- Limits how far the latch of a jack stand swings back when the user lifts the handle.
- Datum: the latch's pivot axis.
- The latch is 24 mm wide. Its flat back lies 13.0 mm from the axis and, when latched, slopes up toward the front at 23 degrees. It must stop after about 24 degrees of swing: that clears the teeth, yet the latch still bars the way of a safety pin.
- Two structural steel cheeks stand 25.4 mm apart. Their rear edges at the top are 2.5 mm behind the axis.
- Between them sits a steel block, its square rear face 0.6 mm behind the axis, from 36.5 to 44 mm above it.
- Load: a hand's 150 N on a 110 mm lever, about 1.3 kN here.
- Damp surroundings; 60,000 a year.

After 24.3 degrees the latch's back slopes at 47 degrees, still 13 mm from the pivot. An edge 0.6 mm behind the axis and 18.5 mm above it touches it exactly there, so the edge of a plain plate can be the stop.

The plate stands against the block's rear face. At 1.9 mm thick it ends flush with the cheeks' rear edges at the top. It is 25.0 mm wide, which leaves 0.2 mm to each cheek, and 23.6 mm high. Its upper edge stays 1.9 mm below the top of the block, so that a weld bead can fill the corner.

The load comes only from a hand, and the plate is held along both sides and at the top. Mild steel, S235, is enough. It is blanked from strip in one stroke, with 1 mm corner radii, and needs no bend or hole.

The part in OpenSCAD (millimetres):

```openscad
// Latch stop. Hangs behind the block; its origin is the middle of its lower rear edge, with Y up and Z to the front.

$fn = 96;

GAP = 25.4; // between the cheeks
WELD_GAP = 0.2; // to each cheek
STOP_T = 1.9; // 14 gauge
STOP_R = 1;
STOP_DROP = 25.5; // under the block's top: its end stops the latch while that still bars the safety pin's way
STOP_H = STOP_DROP - STOP_T; // it ends under the block's top, and the bead fills the corner

module stop() {
    width = GAP - 2 * WELD_GAP;
    linear_extrude(STOP_T)
        offset(r = STOP_R)
            offset(delta = -STOP_R)
                translate([-width / 2, 0])
                    square([width, STOP_H]);
}

stop();
```
